A robot vacuum's side brush hangs from this gear and is driven by it. The top of its only bearing, a bronze bush of 8 mm bore and 6 mm length, is z = 0; the brush is below.

The driving pinion is PA6, module 0.5, 10 teeth, shift +0.4, 16 mm away, z 0 to 4.4. The ratio is 5.4:1. A larger wheel on the pinion's shaft passes overhead, its underside at z = 4.4.

The brush has a 5.5 mm square socket from z = −8.5 down to −11.6. Each corner of the socket's floor has a recess for a gate's stub, 1.7 mm across and 0.6 mm deep, centred 1.8 mm from the axis both ways. A 2.2 × 6.5 mm tapping screw holds it from below, with its head seated at z = −13. A felt ring of 8 mm bore surrounds the shaft just above the brush.

Running torque is 0.035 N·m at 149 rpm, and 0.12 N·m when hair jams the brush. Owners change brushes, so the screw is used repeatedly. Quantity: 120,000 a year.

With one bush and a shaft that turns all the time the robot cleans, low friction comes first. I mould gear, journal and square together in acetal, which also pairs well with the PA6 pinion.

The gear has 54 teeth of module 0.5, shifted −0.4, on a 3 mm face. A jam loads a tooth with 0.12 / 0.0135 = 8.9 N, about 17 MPa at its root. The gear's top is at z = 3.2, leaving 1.2 mm below the wheel overhead for the rim to rock.

The journal is 7.8 mm across, 0.2 mm under the bush. It ends in a 5.4 mm square with 0.5 mm corners, 3.1 mm long, to fill the brush's socket.

The screw bites into a 1.7 mm hole over about 5 mm. From above, a 4.4 mm core leaves a shaft wall of 1.7 mm, and 1.4 mm of solid plastic keeps grease from the screw hole. The gate is in a corner of the square's end.

The model, in CadQuery:

```python
"""Side output gear. Its shaft ends in the brush's square. The top of the bush, z = 0 in the brief, is at z = 17 here"""

import math
import cadquery as cq

DRAFT = 1
RIB_DRAFT = 0.6
JOURNAL_PLAY = 0.2  # of moulded shafts in their bushes and moulded gears on their pins
SMALL_L = 6.5
SMALL_PILOT = 1.7
SHIFT, BACKLASH = 0.4, 0.12
BIG_BUSH = (8, 11, 6)
SIDE_STAGES = [(0.5, 10, 56), (0.5, 10, 54)]  # 30 to 1
SIDE_NECK = 9.5
SIDE_LOW = (17.2, 20.2)
SQUARE = 5.4
BRUSH_HUB = (2, 4, 5.4, 8.5)


def polar(r, angle):
    return r * math.cos(math.radians(angle)), r * math.sin(math.radians(angle))


def lean(height, draft=DRAFT):
    return height * math.tan(math.radians(draft))


def teeth(plane, module, count):
    """Involute teeth of a wheel, 20 degrees, with a gap on -x."""
    shift, pressure = -SHIFT, math.radians(20)
    pitch = module * count / 2
    base, root, tip = pitch * math.cos(pressure), pitch + module * (shift - 1.25), pitch + module * (shift + 1)
    thick = module * (math.pi / 2 + 2 * shift * math.tan(pressure) - BACKLASH)

    def half(r):
        angle = math.acos(min(base / r, 1))
        return math.degrees(thick / (2 * pitch) + math.tan(pressure) - pressure - math.tan(angle) + angle)

    mid = (base + tip) / 2
    profile = plane
    for k in range(count):
        middle = 360 * (k + 0.5) / count
        foot = polar(root, middle - half(root))
        profile = profile.lineTo(*foot) if k else profile.moveTo(*foot)
        profile = (
            profile.lineTo(*polar(base, middle - half(base)))
            .threePointArc(polar(mid, middle - half(mid)), polar(tip, middle - half(tip)))
            .lineTo(*polar(tip, middle + half(tip)))
            .threePointArc(polar(mid, middle + half(mid)), polar(base, middle + half(base)))
            .lineTo(*polar(root, middle + half(root)))
        )
    return profile.close()


def turned(section):
    """Revolves a section of (radius, height) points about the z axis."""
    return cq.Workplane("XZ").polyline(section).close().revolve(360, (0, 0), (0, 1))


def pilot(d, mouth, end, lead=0.3):
    """A cored hole for a tapping screw, with a lead-in chamfer at the mouth; it is d across at half its depth."""
    more = lean((end - mouth) / 2, RIB_DRAFT)
    return turned([(0, mouth), (d / 2 + more + lead, mouth), (d / 2 + more, mouth + lead), (d / 2 - more, end), (0, end)])


wheel = teeth(cq.Workplane("XY", origin=(0, 0, SIDE_LOW[0])), *SIDE_STAGES[1][::2]).extrude(SIDE_LOW[1] - SIDE_LOW[0])
recess = (
    cq.Workplane("XY", origin=(0, 0, SIDE_LOW[0] + 1.8))
    .circle(22 / 2)
    .circle(8 / 2)
    .extrude(SIDE_LOW[1] - SIDE_LOW[0] - 1.8)
)

r = (BIG_BUSH[0] - JOURNAL_PLAY) / 2
shaft = turned([(0, SIDE_LOW[0]), (r, SIDE_LOW[0]), (r, SIDE_NECK + 1), (r - 0.1, BRUSH_HUB[3]), (0, BRUSH_HUB[3])])

square = (
    cq.Workplane("XY", origin=(0, 0, BRUSH_HUB[3]))
    .workplane(invert=True)
    .placeSketch(cq.Sketch().rect(SQUARE, SQUARE).vertices().fillet(0.5))
    .extrude(BRUSH_HUB[3] - BRUSH_HUB[2], taper=RIB_DRAFT)
)

core = (
    cq.Workplane("XY", origin=(0, 0, SIDE_LOW[1]))
    .workplane(invert=True)
    .circle(4.4 / 2)
    .extrude(SIDE_LOW[1] - (BRUSH_HUB[2] + SMALL_L + 1.4), taper=DRAFT)
)

result = (
    wheel.cut(recess)
    .union(shaft)
    .union(square)
    .cut(pilot(SMALL_PILOT, BRUSH_HUB[2], BRUSH_HUB[2] + SMALL_L))
    .cut(core)
)
```
